A hub motor's fixed axle has to be held in its carrier against turning and sliding.
- Axle: 15 mm across, with a flat on its underside 6 mm from the axis. The flat is 20.8 mm long between shoulders and 9 mm wide.
- Carrier: a notch 42 mm long, across the axle, open below. Its face lies 5.7 mm below the axis and holds two M5 threads 24 mm apart, 12 mm either side of the axis.
- The carrier's underside is 15 mm below the axis; nothing may stand out beyond it.
- Motor torque: 7 N·m at peak, in both directions.
- Dry indoor use, 600 a year.

A plain bar across the flat does both jobs. It is laser cut from 6 mm S235 and zinc plated, with no machining.

It is 20 mm wide, so it lies between the flat's shoulders with 0.4 mm at each end and keeps the axle from sliding. It is 40 mm long in the 42 mm notch, with two 5.5 mm holes. The notch's face stays 0.3 mm clear, so the screws' whole force goes into the axle.

Two M5 screws at 3 kN each press on a flat that reaches 4.5 mm either side of the axis. They hold 6,000 × 4.5 = 27 N·m, nearly four times the peak.

The bar bends over the flat's edge: 3,000 × 7.5 / (20 × 6²/6) = 188 N/mm², below the steel's 235. A thicker bar has no room: 6 mm plus a 2.75 mm screw head fills 8.75 of the 9 mm available.

The part in CadQuery (millimetres):

```python
"""Axle clamp. Lies between the shoulders of the axle's flat, and presses the axle into its seat: two screws at 3 kN hold 27 N m."""

import cadquery as cq

CLAMP_SIZE = (20, 40)
CLAMP_T = 6
CLAMP_SCREWS = 24
CLEAR = {3: 3.4, 4: 4.5, 5: 5.5, 6: 6.6}  # ISO 273 clearance holes, medium


def pair(dx, dy, at=(0, 0)):
    return [(at[0] + i * dx / 2, at[1] + i * dy / 2) for i in (-1, 1)]


clamp = (
    cq.Workplane("XY")
    .rect(*CLAMP_SIZE)
    .extrude(CLAMP_T)
    .edges("|Z")
    .fillet(2)
    .faces(">Z")
    .workplane(origin=(0, 0, CLAMP_T))
    .pushPoints(pair(0, CLAMP_SCREWS))
    .hole(CLEAR[5])
)

result = clamp
```
